- Left half of a toy astronaut's helmet. It closes against the right half at x = 0. The face looks toward −y; z is height above the floor, and the neck's axis is x = y = 0.
- The robot's top is at z = 411.
- Neck: 38 mm in diameter, with a 42.4 mm flange from z = 310.6 to 312.5 that the helmet must hold. A lug on the flange's front, 6 mm wide, from y = −21 to −17.8 and up to z = 314.8, must turn the helmet with the neck.
- Right half: four 5.2 mm bosses with 2.1 mm pilot holes end at x = −12, at (y, z) = (−33, 324), (34, 329), (42, 374), (−1, 390).
- Visor: 53 × 80.5 mm, centred near (−45, 370), facing forward and 25 degrees up.
- Ear ornament: 41 mm in diameter, at (15.5, 353), seated at x = 41.2.
- Eye plate: two pegs, 2.2 × 1.2 mm, reach x = 26.2 at y = −27.5, z = 346 and 362.
- Speaker: 36 mm, rim 1.2 mm, facing back at y = 52.5, z = 351.
- Handled and dropped by children. 100,000 a year.

Most of this piece's work is to hold other pieces. Neck, speaker and eye plate are trapped as the halves close, without fasteners of their own. I mould it in ABS, for the most part 2 mm thick, and pull it square to the seam. Under cheek and chin the outside is sunk by 0.8 mm, which leaves 1.2 mm there. The floor is left out of this, for the whole robot hangs on it when a child lifts it by the head: sunk too, it would have only 1.2 mm. It keeps its 2 mm, with its underside at z = 308. I ask the right half's designer for the same floor, so that the two are flush at the seam.

The outside is an egg, 45 mm out from the seam at its widest. The floor catches the neck's flange from below and a shelf at z = 312.9 covers it, 0.4 mm above. A notch in the shelf's front takes the neck's lug. Ribs with grooves take the speaker's rim. In front of it three slots, at a pitch of 6 mm, let the sound out. Two sockets with 2.6 mm bores take the eye plate's pegs. The pegs end at x = 26.2, but the bores run on to the 2 mm wall: solid beyond x = 27, the sockets would be 5.5 mm thick there, and would leave sink marks on the outside. The ear lies in a round recess, 0.3 mm larger than itself. Behind the upper edge of its seat the helmet's inside curves in to about x = 36. Left solid, the plastic there would be about 5 mm thick, and would sink and cool slowly; so the core reaches out to x = 39.2, and leaves 2 mm.

The screws go in from this side, down deep wells. Each well's tube runs past the seam and nests 1 mm over a boss of the right half. These nests also locate the halves. A 1.6 mm floor lies under each screw head.

CAD program (CadQuery, mm):

```python
"""Helmet left."""

import math
import cadquery as cq

WALL = 2.0  # all shells
LEAN = math.tan(math.radians(2.5))  # draft of the shells' sides
END_LEAN = math.tan(math.radians(1.5))  # draft of their ends
SHUT_OFF = -3.2  # degrees; an opening widens so toward the seam, where core and cavity meet in it
BOSS, WELL, TUBE, WELL_FLOOR, SCREW_HOLE = 5.2, 5.4, 8.2, 1.6, 2.8  # for 2.6 mm tapping screws


def rect(u0, u1, v0, v1):
    return [(u0, v0), (u1, v0), (u1, v1), (u0, v1)]


def both_sides(half):
    """A symmetric outline from its +u half."""
    return [*half, *((-p[0], *p[1:]) for p in reversed(half) if p[0])]


def egg(front, back, depth, widest, front_n, back_n):
    """Control points of a half oval; n is 2 for an ellipse and more for a fuller one."""
    mid, points = front + (back - front) * widest, []
    for k in range(1, 12):
        c, s = math.cos(k * math.pi / 12), math.sin(k * math.pi / 12)
        n, reach = (front_n, front - mid) if c > 0 else (back_n, back - mid)
        points.append((mid + 1.011 * reach * abs(c) ** (2 / n), 1.011 * depth * s ** (2 / n)))
    return [(front, 0), (front + LEAN * points[0][1] / 3, points[0][1] / 3), *points, (back - LEAN * points[-1][1] / 3, points[-1][1] / 3), (back, 0)]


def control_spline(p):
    """The clamped, uniform cubic B-spline of some control points, drawn through its knots."""
    last = len(p) - 3
    knot = lambda i: min(max(i, 0), last)
    points = []
    for j in range(last + 1):
        a, b, c = p[j:j + 3]
        left = a + (b - a) * ((j - knot(j - 2)) / (knot(j + 1) - knot(j - 2)))
        right = b + (c - b) * ((j - knot(j - 1)) / (knot(j + 2) - knot(j - 1)))
        points.append(left + (right - left) * ((j - knot(j - 1)) / (knot(j + 1) - knot(j - 1))))
    tangents = [(p[1] - p[0]) * 3.0, (p[-1] - p[-2]) * 3.0]
    return cq.Edge.makeSpline(points, tangents=tangents, parameters=[float(j) for j in range(last + 1)], scale=False)


class Form:
    """A sculpted body: rows of (place, sizes of the section), joined by curves that never overshoot them.
    open_start leaves the first end open."""

    def __init__(self, section, rows, open_start=False, step=3.0):
        self.section, self.rows, self.open_start = section, rows, open_start
        self.start, self.end = rows[0][0], rows[-1][0]
        steps = [math.hypot(b[0] - a[0], max(abs(q - p) for p, q in zip(a[1:], b[1:]))) for a, b in zip(rows, rows[1:])]
        rates = [[(q - p) / h for p, q in zip(a, b)] for a, b, h in zip(rows, rows[1:], steps)]
        slopes = [rates[0], *([2 * p * q / (p + q) if p * q > 0 else 0 for p, q in zip(a, b)] for a, b in zip(rates, rates[1:])), rates[-1]]
        run = [sum(steps[:k]) for k in range(len(steps) + 1)]
        count, self.fine = min(max(round(sum(steps) / step), 8), 44), []
        for i in range(8 * count + 1):
            s = run[-1] * i / (8 * count)
            k = max(j for j in range(len(steps)) if run[j] <= s)
            t, h = (s - run[k]) / steps[k], steps[k]
            row = [(1 + 2 * t) * (1 - t) ** 2 * a + t * (1 - t) ** 2 * h * p + t * t * (3 - 2 * t) * b + t * t * (t - 1) * h * q for a, b, p, q in zip(rows[k], rows[k + 1], slopes[k], slopes[k + 1])]
            self.fine.append((row[0], section(*row[1:])))

    def corners(self, place):
        place = min(max(place, self.start), self.end)
        (a, low), (b, high) = next((p, q) for p, q in zip(self.fine, self.fine[1:]) if q[0] >= place - 1e-9)
        t = (place - a) / (b - a)
        return [cq.Vector(p[0] + (q[0] - p[0]) * t, p[1] + (q[1] - p[1]) * t) for p, q in zip(low, high)]

    def inset(self, place, wall):
        """The section's corners, one wall further in, measured square to the surface."""
        here = self.corners(place)
        if not wall:
            return here
        normals = [cq.Vector((b - a).y, -(b - a).x).normalized() for a, b in zip(here, here[1:])]
        near = [(wall * math.cos(t), self.corners(place + wall * math.sin(t))) for t in (k * math.pi / 14 for k in range(-6, 7))]
        out = []
        for k, p in enumerate(here):
            a, b = normals[max(k - 1, 0)], normals[min(k, len(normals) - 1)]
            along_a, along_b = (max(reach + (other[k] - p).dot(n) for reach, other in near) for n in (a, b))
            mean, turn = a + b, a - b
            out.append(p + mean * ((along_a + along_b) / mean.dot(mean)) + turn * ((along_a - along_b) / (turn.dot(turn) + 0.15)))
        for order, way in ((range(len(out) // 2), 1), (range(len(out) - 1, len(out) // 2, -1), -1)):  # the draft holds inside too
            for k in order:
                least = out[k].x + way * max(0.8 * LEAN * (out[k + way].y - out[k].y), 0.02)
                if way * (out[k + way].x - least) < 0:
                    out[k + way] = cq.Vector(least, out[k + way].y)
        return out

    def sections(self, wall):
        """(place, control points) of each section of the loft; they run on past the parting."""
        first, last = self.start + (-1 if self.open_start and wall else wall), self.end - wall
        for place, _ in self.fine[::8]:
            place = first + (place - self.start) * (last - first) / (self.end - self.start)
            p = self.inset(place, wall)
            past = 1.5 + 0.3 * wall
            ends = [cq.Vector(q.x + way * LEAN * (past + q.y), -past) for q, way in ((p[0], -1), (p[-1], 1))]
            yield place, [ends[0], *p[1:-1], ends[1]]

    def body(self, wall=0.0):
        """The body of the form, or the room one wall inside it."""
        wires, zone = [], (self.end - self.start) / 4
        for place, p in self.sections(wall):
            tilt = END_LEAN * (max(1 - (place - self.start - wall) / zone, 0) - max(1 - (self.end - wall - place) / zone, 0))
            points = [cq.Vector(q.y, q.x, place + tilt * q.y) for q in p]
            wires.append(cq.Wire.assembleEdges([control_spline(points), cq.Edge.makeLine(points[-1], points[0])]))
        return cq.Solid.makeLoft(wires)


def sketch(plane, outline, depth, grow=0.0):
    """An outline of (u, v) or (u, v, corner radius), drawn that far out from the plane. grow makes it that much larger."""
    p = [cq.Vector(q[0], q[1]) for q in outline]
    hand = math.copysign(1, sum(a.cross(b).z for a, b in zip(p, p[1:] + p[:1])))
    corners = []
    for k, here in enumerate(p):
        a, b = (here - p[k - 1]).normalized(), (p[(k + 1) % len(p)] - here).normalized()
        bend = math.atan2(a.cross(b).z, a.dot(b))
        here = here + cq.Vector(a.y + b.y, -a.x - b.x) * (hand * grow / (1 + a.dot(b)))
        if len(outline[k]) > 2:
            r = max(outline[k][2] + grow * math.copysign(1, bend * hand), 0.1)
            leg = r * math.tan(abs(bend) / 2)
            corners.append((here - a * leg, here + (b - a).normalized() * (r / math.cos(bend / 2) - r), here + b * leg))
        else:
            corners.append((here,))
    work = cq.Workplane(plane).workplane(offset=depth).moveTo(corners[0][0].x, corners[0][0].y)
    for k, c in enumerate(corners):
        if k:
            work = work.lineTo(c[0].x, c[0].y)
        if len(c) > 1:
            work = work.threePointArc((c[1].x, c[1].y), (c[2].x, c[2].y))
    return work.close()


# The halves part at the YZ plane: (u, v) are y and z, and depth runs out along x.
def prism(outline, start, end, draft=-1.0):
    """An outline, true to size at start; it narrows toward end by draft, or widens if that is negative."""
    lean = abs(end - start) * math.tan(math.radians(draft))
    return cq.Solid.makeLoft([sketch("YZ", outline, start).val(), sketch("YZ", outline, end, -lean).val()], True)


def rod(spot, diameter, start, end, draft=-0.7):
    """A round feature, with its draft as for prism."""
    way, r, long = math.copysign(1, end - start), diameter / 2, abs(end - start)
    base = cq.Location(cq.Plane(origin=(start, *spot), xDir=(0, 1, 0.3), normal=(way, 0, 0)))
    if draft:
        return cq.Solid.makeCone(r, r - long * math.tan(math.radians(draft)), long).moved(base)
    return cq.Solid.makeCylinder(r, long).moved(base)


def beyond(depth=0.0):
    """All that lies on the far side of the parting."""
    return cq.Workplane("YZ").workplane(offset=depth).rect(1000, 1000).extrude(-300).val()


# A shell screw goes down a well in one half into a boss of the other; the boss nests 1 mm in the well's end, which locates the halves.
def tubes(spots, meet=0.0, end=50, nest=1.0):
    return [rod(s, TUBE, -meet - nest, end, -0.8) for s in spots]


def wells(spots, meet=0.0):
    return [rod(s, WELL, WELL_FLOOR - meet, 55, -0.8) for s in spots]


def nests(spots, meet=0.0):
    return [c for s in spots for c in (rod(s, BOSS + 0.2, -meet, -meet - 1.5, -5), rod(s, SCREW_HOLE, -meet - 0.5, 2 - meet, 0))]


HELMET_LOW, NECK_D = 308, 38
HELMET = Form(lambda f, b, w: egg(f, b, w, 0.58, 2.15, 2.5),  # z, front, back, half width
              [(HELMET_LOW, -27, 22, 22.5), (312, -37, 29, 27), (318, -47, 38, 33), (326, -54, 49, 39), (336, -58.5, 60, 43.5), (348, -58, 66, 45), (361, -55, 66.5, 43.5), (367, -53, 70, 41.5),
               (380, -48, 60, 34.5), (388, -42.5, 46, 29), (396, -38, 26, 22.5), (404, -38, 0, 15), (409, -38, -13, 11), (411, -36, -20, 8)], step=5)
TAIL = Form(lambda f, b, w: egg(f, b, w, 0.35, 2, 2.5), [(368, 24, 75, 38.5), (374, 20, 69.5, 36.5), (381, 14, 58, 31.5), (387, 10, 42, 24)])  # the crown ends in a lip
JAW = [(-42.5, 346), (-40, 333, 5), (-33, 327.5, 5), (-6, 322.5, 10), (22, 326), (50, 300), (-70, 300), (-70, 323), (-52, 324.5, 4), (-46.5, 330, 4)]  # sunk under cheek and chin
HELMET_SIDES = Form(HELMET.section, HELMET.rows, open_start=True, step=5)  # the jaw is sunk down to these, and the floor keeps its full thickness
EAR_AT, EAR_D, EAR_SEAT = (15.5, 353), 41, 41.2
VISOR_LEAN = 25
VISOR_PLANE = cq.Plane(origin=(0, -45, 370), xDir=(1, 0, 0), normal=(0, -math.cos(math.radians(VISOR_LEAN)), math.sin(math.radians(VISOR_LEAN))))
VISOR = both_sides([(0, -40.8), (11, -40.2, 12), (22, -31, 14), (26.3, -15, 30), (26.5, 3, 20), (24, 25, 3), (17, 32.5, 6), (8.8, 39.2, 2), (0, 39.7)])
HELMET_SCREWS, HELMET_MEET = [(-33, 324), (34, 329), (42, 374), (-1, 390)], 12
MASK_Y = -27.5
MASK_W = 23
MASK_PEGS = (346, 362)
SPEAKER_Y, SPEAKER_Z, SPEAKER_D, SPEAKER_RIM = 52.5, 351, 36, 1.2
NECK_SHELF = HELMET_LOW + WALL + 0.6  # underside of the neck's flange

slots = [prism(rect(58, 75, SPEAKER_Z + k * 6 - 1, SPEAKER_Z + k * 6 + 1), 13, -2, SHUT_OFF) for k in (-1, 0, 1)]
visor = sketch(VISOR_PLANE, VISOR, -22, 0.15).extrude(52).val()
neck = cq.Workplane("XY", origin=(0, 0, HELMET_LOW - 2)).circle((NECK_D + 0.2) / 2).extrude(NECK_SHELF - HELMET_LOW + 2).val()
helmet_openings = [visor, neck, *slots]

helmet_rooms = [TAIL.body(WALL).cut(beyond(-1.2)),
                rod(EAR_AT, EAR_D, EAR_SEAT, 34, -12)]  # behind the ear's seat, where the helmet curves in; the seat's rib keeps 2 mm of it solid

helmet_pockets = [rod(EAR_AT, EAR_D + 0.3, EAR_SEAT, 50, -1), *wells(HELMET_SCREWS, HELMET_MEET)]

shelf = prism(rect(-45, 45, NECK_SHELF + 2.3, NECK_SHELF + 3.7), 0, 45, -0.5).cut(
    cq.Workplane("XY", origin=(0, 0, 300)).circle((NECK_D - 3) / 2).extrude(30).val(),
    cq.Solid.makeBox(4.1, 6.6, 30, cq.Vector(-1, -21.6, 300)),
)
speaker = (
    cq.Workplane("XY", origin=(0, SPEAKER_Y, SPEAKER_Z))
    .polyline([(0, 2), (SPEAKER_D / 2 - 1.6, 2), (SPEAKER_D / 2 - 1.6, 0.05), (SPEAKER_D / 2 + 0.1, 0.05), (SPEAKER_D / 2 + 0.1, -SPEAKER_RIM - 0.1), (SPEAKER_D / 2 - 1.6, -SPEAKER_RIM - 0.1), (SPEAKER_D / 2 - 1.6, -6), (0, -6)])
    .close()
    .revolve(360, (0, 0, 0), (0, 1, 0))
    .val()
)
ribs = [shelf, rod(EAR_AT, EAR_D + 4.3, EAR_SEAT - WALL, 50, -1), *tubes(HELMET_SCREWS, HELMET_MEET)]
ribs += [prism(rect(SPEAKER_Y - 4, SPEAKER_Y + 1.8, SPEAKER_Z + z - 0.8, SPEAKER_Z + z + 0.8), 13, 45, -0.6).cut(speaker) for z in (-8, 8)]
sockets = [rod((MASK_Y, z), 5.4, MASK_W + 0.15, 45).cut(rod((MASK_Y, z), 2.6, MASK_W, 46, 0.3)) for z in MASK_PEGS]  # hollow as far as the wall, against sink marks

helmet = HELMET.body()
helmet = helmet.cut(prism(JAW, -3, 50, -1).cut(HELMET_SIDES.body(0.8))).clean()
helmet = helmet.fuse(TAIL.body().cut(beyond(-1)), rod(EAR_AT, EAR_D + 3, EAR_SEAT + 2.4, 34, -12)).clean()
helmet = helmet.cut(HELMET.body(WALL).fuse(*helmet_rooms).cut(*ribs), beyond()).clean()
helmet = helmet.cut(*helmet_openings, *helmet_pockets, rod(EAR_AT, 5.2, 35, 45, 0)).clean()
socket_room = HELMET.body(WALL / 2)
helmet = helmet.fuse(*(socket.intersect(socket_room) for socket in sockets)).clean()  # for the eye plate's pegs; the upper one stands behind the visor's window
helmet = helmet.fuse(*tubes(HELMET_SCREWS, HELMET_MEET, end=1)).clean()
helmet = helmet.cut(*wells(HELMET_SCREWS, HELMET_MEET), *nests(HELMET_SCREWS, HELMET_MEET)).clean()

result = cq.Workplane(obj=helmet)
```
